A compression spring is adjusted by an M4 screw that comes through a wall. The screw's tip must not grind on the spring's end coil, so a piece is needed between them that lets the screw turn while the spring stays still and centred.

Take the wall's front face as zero, positive towards the spring. At the lightest setting the screw's tip is at 2.7 mm and the spring's end must be at 0.95 mm, without your part touching the wall. Both then move out together by up to 2.3 mm.

The spring is 9.7 mm outside and 5.5 mm inside. It pushes with 24 N at first and 92 N when closed up, at 10.6 mm long. A screw head 2.5 mm high stands in its far end. The piece is slipped into the spring by hand and slid down the wall under load. Yearly need: 30,000.

Because the screw's tip lies 1.8 mm beyond the spring's end, the seat is a small hat: a flange behind the spring and a hollow post inside it. It is cold headed from C10C, tumbled and blackened, which suits a shape this small at 30,000 a year.

The flange is 9 mm across and 0.6 mm thick. It stands 0.35 mm off the wall at the lightest setting, so the spring always loads the screw's thread.

The post is 5 mm across, 0.25 mm clear of the spring all round, and reaches 3 mm into it. With the 2.5 mm head opposite, that still leaves about 5 mm when the spring is closed.

The pocket is 4.1 mm across and 2.4 mm deep, with a countersunk mouth to find the screw. It leaves a 0.45 mm post wall and a 1.2 mm crown. At 92 N the wall carries 92 / 6.4 = 14 MPa. The flange is the weaker place, at roughly 130 MPa as a flat strip.

The model, in FreeCAD:

```python
"""Spring seat. It sits in the spring's end and rides on the tension screw's tip, which its countersink leads in.

z = 0 is the flange's back, 0.35 mm off the wall at the lightest setting, and +z points to the spring.
The constants for the wall and the screw count from another origin, which puts the wall's front face at -6.
"""

import FreeCAD as App
import Part
from FreeCAD import Vector

M4_PITCH = 0.7
WALL_BACK = -11
WALL_FRONT = -6
POST_D = 5
SEAT_D, SEAT_T, SEAT_L, SEAT_BORE, SEAT_EDGE, SEAT_SINK = 9, 0.6, 3.6, 4.1, 0.6, 0.3
TENSION_L, TENSION_TURNS = 10, 3.25
SEAT_TURNS = 0.5  # the seat stands off the wall, so the spring loads the screw's thread and locks it
SEAT_X = WALL_FRONT + SEAT_TURNS * M4_PITCH
TENSION_X = WALL_BACK - TENSION_TURNS * M4_PITCH
SEAT_DEPTH = TENSION_X + TENSION_L - SEAT_X

post = Part.makeCylinder(POST_D / 2, SEAT_L - SEAT_EDGE)
tip = Part.makeCone(POST_D / 2, POST_D / 2 - SEAT_EDGE, SEAT_EDGE, Vector(0, 0, SEAT_L - SEAT_EDGE))
flange = Part.makeCylinder(SEAT_D / 2, SEAT_T)
bore = Part.makeCylinder(SEAT_BORE / 2, SEAT_DEPTH)
sink = Part.makeCone(SEAT_BORE / 2 + SEAT_SINK, SEAT_BORE / 2, SEAT_SINK)

seat = post.multiFuse([tip, flange]).cut(bore).cut(sink).removeSplitter()

result = seat
Part.show(result)
```
